- Sets the distance between the inner rings of two 30205 taper roller bearings, back to back in a guide roller.
- Pin: 24.99 mm diameter, standing still.
- The inner rings' facing ends are nominally 12.5 mm apart; a chamfer of about 1 mm at the bore leaves them flat from 27 mm diameter, and what bears on them may be 31 mm across at most, to clear the cages.
- The roller's web, bored 46 mm, turns around the spacer.
- One M10 screw of class 12.9 clamps rings and spacer together, at about 45 kN.
- The finished roller must have 0.01 to 0.03 mm of end play, although bearings and web vary by more.
- Greased and sealed.
- Eight per machine, 240 a year.

The length decides the bearing's play, and no fixed length would suit every roller. The ring is therefore turned from C45 bar, parted off at 13.7 mm, ground flat at both ends, and clamped in its own roller at the full 45 kN. The end play is measured there, and whatever it has over 0.02 mm is ground off the ring. It is parted off long because grinding only shortens it. Each bearing may be 0.2 mm wider than nominal, its inner ring 0.12 mm narrower and the web 0.2 mm thicker, so the gap can reach 12.5 + 2 × (0.2 + 0.12) + 0.2 = 13.34 mm.

The bore is 25.3 mm, so it slides over the pin with 0.3 mm of play and leaves location to the bearings. An outside of 32 mm would be 1 mm over what the bearings allow, and could rub on their cages. It is therefore turned to 31 mm, with a tolerance of 0 to −0.1 mm, which leaves 7.5 mm to the turning web.

At 31 mm the ring's section is π/4 × (31² − 25.3²) = 252 mm², and its ends bear on π/4 × (31² − 27²) = 182 mm². At 45 kN that is 179 and 247 N/mm², inside the yield strength of normalised C45, about 305 N/mm², so it needs no hardening. The load shortens the ring by 179 / 210,000 × 12.5 = 0.01 mm. It also shortens the inner rings and swells their raceways, which takes off more end play still, so the play is measured under the full load. It is blackened; a thicker coating would spoil the ground length.

The model, in FreeCAD:

```python
"""Bearing spacer."""

import FreeCAD as App
import Part
from FreeCAD import Vector

ROLLER_BEARING = (25, 52, 16.25)
CONE_W = 15
BEARING_GAP = 10
CONE_GAP = BEARING_GAP + 2 * (ROLLER_BEARING[2] - CONE_W)  # each spacer is ground to its own roller, for 0.01 to 0.03 of end play


def ring(inner, outer, z0, z1):
    base = Vector(0, 0, z0)
    return Part.makeCylinder(outer / 2, z1 - z0, base).cut(Part.makeCylinder(inner / 2, z1 - z0, base))


result = ring(ROLLER_BEARING[0] + 0.3, 31, 0, CONE_GAP)  # 31 outside at most, to clear the bearings' cages
Part.show(result)
```
